One cover sheet is needed for the floor behind each pallet guide of a conveyor vehicle: 240 a year.

Datum: vehicle centre, X toward the end, heights from the floor. The sheet lies on a flange at 448, from X 510 to 665, and its top should be at 450. In the flange are M4 threads at (640, ±600). Guide posts clamp through the sheet with M8 bolts at (635, ±186) and (635, ±270). Chain adjusters at X 534 need their 14 mm holes open.

An end plate stands at X 754. Two upright stays, 6 mm thick, run from it to X 618 at Y ±545. They are welded in before the sheet is fitted. So are sensors that reach 22 mm in from the end plate, with their undersides at 470. Cables rise through 44 mm grommets at X 700, Y -480, -70 and 480. Side walls are at Y ±654.

The sensors overhang the sheet's final place, so it can't drop straight down. It has to be set down about 28 mm inboard and then slid outward beneath them. The stays run on to the end plate, 2 mm past the sheet's outer edge, so the clearances round them are notches open to that edge; these also let the sheet slide. Each notch is 16 mm wide, 5 mm clear of the stay on either side, and ends at X 613.

The height leaves 2 mm, so the sheet is flat 2 mm DC01, laser-cut and powder coated. It spans X 548 to 752: 7 mm clear of the adjusters' holes and 2 mm from the end plate. Its length of 1,268 mm leaves 20 mm at each side wall.

The post bolts, in 9 mm holes, locate it within 0.5 mm to each side and clamp it hard. Two M4 screws in 6 mm holes have 1 mm of play to each side and only hold its ends down. Edges, including those of the grommet holes, are broken by 0.3 mm.

The model, in build123d:

```python
"""Deck strip. Origin at the vehicle's centre, level with the top of the sheet, 450 above the floor."""

import math
from build123d import *

HALF_LENGTH = 760
SKIN = 2
EDGE_BREAK, SCREW_HOLE = 0.3, 14  # the open cut edges of large plates and covers are brushed off so far, but not in holes up to this size
CLEAR = {3: 3.4, 4: 4.5, 5: 5.5, 6: 6.6, 8: 9, 10: 11, 12: 13.5}  # ISO 273 clearance holes
COVER_HOLE = 6  # the washer of an M4 cover screw hides it; it takes up the scatter of the welded frames
GROMMET_HOLE = 44
MEMBER_T = 4
MEMBER_END = HALF_LENGTH - SKIN - MEMBER_T
STRIP_FROM = 548
STRIP_HALF = 634
STRIP_SCREWS = [(640, -600), (640, 600)]
STRIP_WAY_X, STRIP_WAYS = 700, (-480, -70, 480)
GUIDE_X = 582
GUIDE_D = 28
GUIDE_STRAIGHT, GUIDE_FLARE, GUIDE_BEND, GUIDE_END = 880, 12, 150, 177
POST_X = 600
POST_Y = 228
POST_BOLTS = [(35, -42), (35, 42)]
GUIDE_STAY_Y = 545
GUIDE_STAY_T = 6
GUIDE_STAY_GAP = 2


def holes(plane, points, d, depth):
    """Holes at points of a plane, so deep to both sides of it."""
    with Locations(plane), Locations(*points):
        Hole(d / 2, depth)


def break_edges(piece, t, size):
    """Chamfers the cut edges of sheet of thickness t on both sides; size 0 leaves the blank as the laser cuts it."""
    if size:
        cuts = [face for face in piece.faces() if 2 * face.area < t * sum(edge.length for edge in face.edges())]
        skins = {edge for face in piece.faces() if face not in cuts for edge in face.edges()}
        chamfer([edge for face in cuts for edge in face.edges() if edge in skins and not (edge.is_closed and 2 * edge.radius <= SCREW_HOLE)], size)


POST_SCREWS = [(POST_X + x, s * POST_Y + y) for s in (-1, 1) for x, y in POST_BOLTS]
FLARE = math.radians(GUIDE_FLARE)
GUIDE_TIP = (GUIDE_BEND * (1 - math.cos(FLARE)) + GUIDE_END * math.sin(FLARE), GUIDE_STRAIGHT / 2 + GUIDE_BEND * math.sin(FLARE) + GUIDE_END * math.cos(FLARE))
FLARE_BACK = GUIDE_X + GUIDE_TIP[0] + GUIDE_D / 2 / math.cos(FLARE) - (GUIDE_TIP[1] - GUIDE_STAY_Y - GUIDE_STAY_T / 2) * math.tan(FLARE)
GUIDE_STAY_X = round(FLARE_BACK + GUIDE_STAY_GAP)
edge = EDGE_BREAK

with BuildPart() as sheet:
    with BuildSketch():
        with Locations((STRIP_FROM, 0)):
            RectangleRounded(MEMBER_END - 2 - STRIP_FROM, 2 * STRIP_HALF, 2, align=(Align.MIN, Align.CENTER))
        with Locations((MEMBER_END, -GUIDE_STAY_Y), (MEMBER_END, GUIDE_STAY_Y)):
            RectangleRounded(2 * (MEMBER_END - GUIDE_STAY_X + 5), GUIDE_STAY_T + 10, 4, mode=Mode.SUBTRACT)
    extrude(amount=-SKIN)
    holes(Plane.XY, STRIP_SCREWS, COVER_HOLE, SKIN)
    holes(Plane.XY, POST_SCREWS, CLEAR[8], SKIN)
    holes(Plane.XY, [(STRIP_WAY_X, y) for y in STRIP_WAYS], GROMMET_HOLE, SKIN)
    break_edges(sheet, SKIN, edge)

result = sheet.part
```
